We need a holder for the two inductive switches that end the lift stroke of a pallet truck.

They watch a steel link, 44 high and 20 thick, that swings about a fixed pivot from 4 degrees below level to 36 above. Take that pivot as datum. Both switches sit 96 behind it, one 28 below and one 95 above, and each must be adjustable by at least 5 up and down. They are M12 x 1 with a 17 mm hexagon and lock nut, reach 13 in from the hexagon, and must end 2 short of the link's side.

The chassis web beside the link is 10 thick. Its outer face lies 11 outside the link's side, and its rear edge 84 behind the pivot. Keep within 115 behind the pivot, since the fork carriage passes there. There is no load but vibration. 300 a year.

The switches must sit just behind the web's edge, so a flat plate that laps the web's outer face and reaches past it is enough. I cut it from 4 mm S235 and weld it on. With 4 mm of plate on a face 11 from the link, a switch that reaches 13 in ends 2 from the link, with no spacer.

The plate is 41 x 163. It laps the web by 16 and stands 25 beyond it. That leaves the lock nuts about 2 clear of the web's edge, so they can turn.

Each switch gets an upright slot, 12.4 wide and 24.4 long, which gives 6 of adjustment each way. This takes up the weld's error and lets the fitter set the trip point on the finished truck. The lapped edge is bevelled at both ends. Laser cutting makes outline and slots in one go, and nothing needs machining.

The part in build123d (millimetres):

```python
"""Switch plate, drawn in its place on the truck: x runs outward, y backward and z up. The link's pivot lies at y = -168.7, z = 430, and the link's side at x = 151."""

import math
from functools import cache
from build123d import *

SIDES = (-1, 1)


def polar(radius, degrees, centre=(0, 0)):
    return centre[0] + radius * math.cos(math.radians(degrees)), centre[1] + radius * math.sin(math.radians(degrees))


FRAME_T = 5
FRAME_BACK = -55
WEB_X = 157
WEB_T = 10
WEB_BACK = -85
WEB_OUT = WEB_X + WEB_T / 2
LIFT = 120
CARRIAGE_FRONT = 6
LINK = 180
LINK_R = 22
ARM_RISE = 107
RAISED, LOWERED = (math.degrees(math.asin(rise / LINK)) for rise in (ARM_RISE, ARM_RISE - LIFT))
LINK_AXIS = (CARRIAGE_FRONT - 30, 537)
LINK_PIVOT = polar(-LINK, RAISED, LINK_AXIS)
SWITCH_Y = -73
SWITCH_LEAD = 1.5
SWITCH_TRIP = 4
SWITCH_SLOT = 12
SWITCH_PLATE_T = 4
SWITCH_ANGLES = [math.asin((ARM_RISE - drop) / LINK) for drop in (LIFT - SWITCH_TRIP, SWITCH_TRIP)]
LIFT_SWITCHES = [(SWITCH_Y, LINK_PIVOT[1] + (SWITCH_Y - LINK_PIVOT[0]) * math.tan(angle) + s * (LINK_R / math.cos(angle) + SWITCH_LEAD)) for s, angle in zip(SIDES, SWITCH_ANGLES)]


def plane_x(x=0):
    """Sketches in (y, z); extrudes toward +x."""
    return Plane.YZ.offset(x)


def outline(corners, inset=0):
    """A face from corners (u, v) or (u, v, radius)."""
    face = Face(Wire.make_polygon([c[:2] for c in corners]))
    for c in corners:
        if len(c) > 2:
            face = face.fillet_2d(c[2], [min(face.vertices(), key=lambda v: math.dist((v.X, v.Y), c[:2]))])
    if inset:
        face = Face(face.outer_wire().offset_2d(-inset, kind=Kind.INTERSECTION))
    return face if face.normal_at().Z > 0 else -face


@cache
def make_switch_plate():
    """Laps the right web, and holds the lift switches beside the link."""
    (_, low), (_, high), back = *LIFT_SWITCHES, FRAME_BACK - FRAME_T
    with BuildPart() as plate:
        with BuildSketch(plane_x(WEB_OUT)):
            add(outline([(WEB_BACK - 16, low), (WEB_BACK, low - 20, 5), (back, low - 20, 5), (back, high + 20, 5), (WEB_BACK, high + 20, 5), (WEB_BACK - 16, high)]))
            with Locations(*LIFT_SWITCHES):
                SlotCenterToCenter(SWITCH_SLOT, 12.4, rotation=90, mode=Mode.SUBTRACT)
        extrude(amount=SWITCH_PLATE_T)
    return plate.part


result = make_switch_plate()
```
